Each corner of a racing quadcopter carries its motor on one of these, and one shape must serve all four corners, two of them mirrored; 1,600 are needed a year. From the craft's centre, the motor's axis is at (88, 66.5) mm and the root is clamped between two flat plates by M3 screws at (32.5, 32.5), (32.5, 0) and (0, 32.5), the last two shared with the neighbouring corners, while a 5 mm post passes through at (28, 28) and a 54 mm square round the centre stays open. The motor lifts 11 N, takes M3 screws from below on circles from 16 to 19 mm, and has a 7 mm clip on its shaft just below the mounting face.

Mirrored corners from one shape call for a flat piece that works either way up, so I rout it from 6 mm carbon and epoxy laminate with plain through holes.

The root is a fork. Its two legs follow the open square and stop 0.1 mm short of the craft's centre lines, so each shared screw passes through half a hole in each arm. The post runs in a 5.2 mm hole.

The beam is 8.5 mm wide. It is most loaded 52 mm from the motor, just after it begins to widen: 11 N x 52 mm / 53 mm³ = 11 MPa, against roughly 600 MPa at break. At 4 mm thick it would bend 3.4 times as far. Large arcs lead into the fork and the motor pad, so there is no sharp notch.

Four slots, 3.2 mm wide, cover motor circles from 16 to 19 mm. An 8 mm hole clears the shaft's clip by 0.5 mm all round. The pad ends in two prongs, 29 mm across.

CAD program (CadQuery, mm):

```python
"""Arm. The rear left arm, about its motor's axis; turned round or over, it serves at all four corners.

u (the program's x) runs outward along the beam, at 30 degrees to the craft's x, and v (the program's y) across it.
"""

import math
import cadquery as cq

M3_CLEAR = 3.2
ARM_T = 6
STANDOFF_CLEAR = 5.2
MID_POST = 28
CLAMP = 32.5  # the eight arm screws stand on a square of twice this size
WINDOW, WINDOW_R = 27, 7  # half width and corner of the open middle
MOTOR_X, MOTOR_Y, ARM_ANGLE, BEAM_W = 88, 66.5, 30, 8.5
SIDE_ARCH, END_ARCH, FLARE = (-47.5, 29), (-60.4, 42), (-22.5, 18)  # u and radius
PAD = [(-6.3, 6.3, 4.4), (-0.3, 21.7, -12), (13.2, 12.9, 1.6)]  # lobe, waist and prong
PAD_END = (22, 0, -12)
FORK_GAP, FORK_TIP = 0.1, 36.2
ROOT_SCREWS = [(CLAMP, CLAMP), (CLAMP, 0), (0, CLAMP)]  # each leg of the fork shares the screw at its end with the next arm
MOTOR_PCD, MOTOR_PCD_MAX = 16, 19  # motor patterns 16 x 16 to 19 x 19, M3
PAD_HOLE_D = 8  # clears the shaft's clip


def tangents(arcs):
    """The straight from each arc to the next: its start and end."""
    runs = []
    for (xa, ya, ra), (xb, yb, rb) in zip(arcs, arcs[1:]):
        heading = math.atan2(yb - ya, xb - xa) + math.asin((ra - rb) / math.hypot(xb - xa, yb - ya))
        right = cq.Vector(math.sin(heading), -math.cos(heading))
        runs.append((cq.Vector(xa, ya) + right * ra, cq.Vector(xb, yb) + right * rb))
    return runs


def outline(arcs):
    runs = tangents(arcs + arcs[:1])
    first = runs[0][0]
    sketch = cq.Workplane("XY").moveTo(first.x, first.y)
    for (_, end), (start, _) in zip(runs, runs[1:] + runs[:1]):
        sketch = sketch.lineTo(end.x, end.y)
        if (start - end).Length > 1e-6:
            sketch = sketch.tangentArcPoint((start.x, start.y), relative=False)
    return sketch.close()


def turned(x, y, angle):
    c, s = math.cos(math.radians(angle)), math.sin(math.radians(angle))
    return x * c - y * s, x * s + y * c


def from_frame(x, y):
    """A point of the frame in the rear left arm's u and v."""
    return turned(x - MOTOR_X, y - MOTOR_Y, -ARM_ANGLE)


def beside_beam(u, radius, side):
    return u, side * (BEAM_W / 2 + radius), -radius


fork = [(FORK_GAP, FORK_TIP, 0), (FORK_GAP, WINDOW, 0), (WINDOW - WINDOW_R, WINDOW - WINDOW_R, -WINDOW_R), (WINDOW, FORK_GAP, 0), (FORK_TIP, FORK_GAP, 0)]
arm = (
    outline([
        *[(*from_frame(x, y), r) for x, y, r in fork], beside_beam(*SIDE_ARCH, -1), beside_beam(*FLARE, -1),
        *[(u, -v, r) for u, v, r in PAD], PAD_END, *PAD[::-1], beside_beam(*FLARE, 1), beside_beam(*END_ARCH, 1)])
    .extrude(ARM_T / 2, both=True)
)
holes = (
    cq.Workplane("XY")
    .polarArray((MOTOR_PCD + MOTOR_PCD_MAX) / 4, 45, 360, 4)
    .slot2D((MOTOR_PCD_MAX - MOTOR_PCD) / 2 + M3_CLEAR, M3_CLEAR)
    .extrude(ARM_T, both=True)
)
root_holes = (
    cq.Workplane("XY")
    .pushPoints([from_frame(x, y) for x, y in ROOT_SCREWS])
    .circle(M3_CLEAR / 2)
    .extrude(ARM_T, both=True)
)
pad_hole = cq.Workplane("XY").circle(PAD_HOLE_D / 2).extrude(ARM_T, both=True)
post_hole = (
    cq.Workplane("XY")
    .moveTo(*from_frame(MID_POST, MID_POST))
    .circle(STANDOFF_CLEAR / 2)
    .extrude(ARM_T, both=True)
)

result = arm.cut(holes).cut(pad_hole).cut(root_holes).cut(post_hole)
```
